At a robot's shoulder, a turning shaft must carry the servo that lifts the arm. Measure from the servo's axis. The shaft's flange faces it squarely at 63 mm, with a 21 mm spigot 3 mm long and four M4 threads at ±19 mm across and ±6.5 mm along the servo's axis. The shaft's centre line passes 21 mm behind the servo's front face, and a cable comes out of its middle. The servo is 55 mm in diameter and 42 mm long; it has a 41 mm front boss, 10 mm long, and four M3 threads on a 48 mm circle round it. Arm plates turn 3 mm beyond both its ends. Opposite the shaft, 33 mm out, a cover needs two M3 threads, 10 mm either side of the shaft's line, along the servo's axis. The shaft twists with up to 17.6 Nm and the servo with 12 Nm. Two per robot, 120 a year.

The servo must sit square to the shaft, so both seats belong in one rigid piece. I mill it from 6061-T6 plate as an open L with a small nose.

The servo's boss sits in a 41 mm bore in a 6 mm plate, and four M3 screws clamp it. The boss stands 4 mm proud of the plate, which leaves room for the screw heads under the turning arm plate.

The foot is also 6 mm thick and 31 mm high, inside the servo's length. Its 21 mm bore takes the spigot and lets the cable out; 29.5 mm between servo and foot is left for the cable's bend.

The swing torque twists the plate between foot and servo. There it is about 50 mm wide, so the stress is 3 × 17,600 / (50 × 6²) = 29 MPa, low for this alloy.

The nose is 12 mm wide. It begins at 28 mm, half a millimetre clear of the servo, and ends at 33 mm with the cover's two M3 threads.

The model, in build123d:

```python
"""Lift yoke. The servo's axis is z, and the foot lies toward +y. z = 0 is the plate's free face, 4 mm behind the servo's front face, and z runs toward the servo's back."""

import math
from collections import namedtuple
from build123d import *

CLEAR = {2: 2.4, 2.5: 2.9, 3: 3.4, 4: 4.5, 5: 5.5, 6: 6.6, 8: 9, 2.2: 2.6, 2.9: 3.3}  # clearance holes
Servo = namedtuple("Servo", "w nose tail h horn circle horn_m sides af sockets")
ROUND = Servo(55, 27.5, 27.5, 42, 30, 22, 3, (), 0, (22,))
MEDIUM = Servo(28, 11, 35, 34, 20, 14, 2.5, (11, 31), 6, (12, 25))
SMALL = Servo(20, 10, 24, 26, 16, 0, 0, (9, 19), 5, (-4,))
BOSS_D, BOSS_L, BOSS_CIRCLE = 41, 10, 48  # a round servo is located by its front boss, and held by four M3 round it
Bearing = namedtuple("Bearing", "d D b inner flange lip")
B6806, B6805, B6803, B6802 = Bearing(30, 42, 7, 33.8, 45, 1.5), Bearing(25, 37, 7, 28.8, 40, 1.5), Bearing(17, 26, 5, 19.8, 28, 1.1), Bearing(15, 24, 5, 17.8, 26, 1.1)
Drive = namedtuple("Drive", "bearing length out flange_d flange_t bore holes hole_d module teeth pinion face gap key groove servo")
SWING = Drive(B6806, 44, 54, 52, 6, 18, (19, 6.5), 4, 1.25, 58, 38, 8, 11, 4, (28.6, 1.5), ROUND)
PAN = Drive(B6805, 44, 77, 44, 6, 16, (6, 17), 3, 1.25, 58, 38, 8, 11, 4, (23.9, 1.2), ROUND)
TWIST = Drive(B6803, 12, 19.5, 43, 5, 11, (11, 6.5), 3, 0.8, 45, 17, 8, 3, 3, (16.2, 1), MEDIUM)
WRIST = Drive(B6802, 12, 19.5, 40.5, 5, 9, (), 3, 1, 27, 17, 8, 3, 3, (14.3, 1), SMALL)
NOSE_OF = {SWING: (21, 3), TWIST: (14, 3), WRIST: (18, 16)}  # diameter and length of the spigot that locates the next link on the flange
REACH = {SWING: 63, PAN: 51, TWIST: 51}  # flange to the axis of the next servo
YOKE_T, YOKE_H, YOKE_NOSE, YOKE_NOSE_W = 6, 31, (28, 33), 12  # plate and foot; the nose that carries a cover lies between these radii
CUT, KEEP = Mode.SUBTRACT, Mode.INTERSECT
X, Y, Z = Vector(1, 0, 0), Vector(0, 1, 0), Vector(0, 0, 1)
FAR = 2000


def box(x=(-FAR, FAR), y=(-FAR, FAR), z=(-FAR, FAR)):
    """A block between limits; a side that is left off is endless."""
    (x0, x1), (y0, y1), (z0, z1) = sorted(x), sorted(y), sorted(z)
    return Solid.make_box(x1 - x0, y1 - y0, z1 - z0, Plane((x0, y0, z0)))


def both(half):
    return (-half, half)


def rod(d, start, way, length):
    return Solid.make_cylinder(d / 2, length, Plane(Vector(start), z_dir=Vector(way)))


def rods(d, points, z0, z1):
    return [rod(d, (x, y, z0), Z, z1 - z0) for x, y in points]


def corners(x, y, about=(0, 0)):
    return [(about[0] + i * x, about[1] + j * y) for i in (-1, 1) for j in (-1, 1)]


def circle_of(d, count=4, first=45):
    return [(d / 2 * math.cos(a := math.radians(first + 360 * k / count)), d / 2 * math.sin(a)) for k in range(count)]


def symmetric(half):
    """A whole outline from its right half, which runs upward."""
    return half + [(-x, y) for x, y in reversed(half) if x]


def outline(points, radius=0, grow=0):
    """A polygon with rounded corners, grown all round."""
    if sum(a[0] * b[1] - b[0] * a[1] for a, b in zip(points, points[1:] + points[:1])) < 0:
        points = points[::-1]
    spots = [Vector(*p) for p in points]
    ways = [(b - a).normalized().cross(Z) for a, b in zip(spots, spots[1:] + spots[:1])]
    with BuildSketch() as sketch:
        Polygon(*[tuple(p + (m + n) * grow / (1 + m.dot(n)))[:2] for p, m, n in zip(spots, ways[-1:] + ways, ways)], align=None)
        if radius:
            fillet(sketch.vertices(), radius)
    return sketch.face()


def prism(face, axis, start, end):
    """An outline drawn in (y, z), (x, z) or (x, y), run along the axis "x", "y" or "z"."""
    plane, way = {"x": (Plane.YZ.offset(start), X), "y": (Plane.XZ.offset(-start), Y), "z": (Plane.XY.offset(start), Z)}[axis]
    return Solid.extrude(plane * face, way * (end - start))


def y_rods(d, points, y0, y1):
    return [rod(d, (x, y0, z), Y, y1 - y0) for x, z in points]


NOSE_HOLES = [(-10, 0), (10, 0)]  # the cover's threads in the nose: places along the servo's axis, from the shaft's line


def boss_screws(y=0):
    return [(u, y + v) for u, v in circle_of(BOSS_CIRCLE)]


YOKE_MIDDLE = YOKE_T + ROUND.h / 2 - BOSS_L  # height of the shaft's axis


def yoke_outline(drive):
    half, reach = drive.holes[0] + 5.5, REACH[drive]
    return outline(symmetric([(YOKE_NOSE_W / 2 + 2, -YOKE_NOSE[1]), (21, -21), (26, -6), (26, 12), (half, reach)]), 2)


drive = SWING

reach, (inner, outer) = REACH[drive], YOKE_NOSE
with BuildPart() as part:
    add([box(z=(0, YOKE_T)), box(y=(reach - YOKE_T, FAR), z=(0, YOKE_H)), box(both(YOKE_NOSE_W / 2), (-FAR, -inner), (0, YOKE_H))])
    add(prism(yoke_outline(drive), "z", 0, YOKE_H), mode=KEEP)
    add(rods(BOSS_D, [(0, 0)], 0, YOKE_T) + rods(CLEAR[3], boss_screws(), 0, YOKE_T) + y_rods(3, [(0, YOKE_MIDDLE + z) for z, _ in NOSE_HOLES], -outer, -inner), mode=CUT)
    for d, points in ((NOSE_OF[drive][0], [(0, YOKE_MIDDLE)]), (CLEAR[drive.hole_d], corners(*drive.holes, (0, YOKE_MIDDLE)))):
        add(y_rods(d, points, reach - YOKE_T, reach), mode=CUT)

result = part.part
```
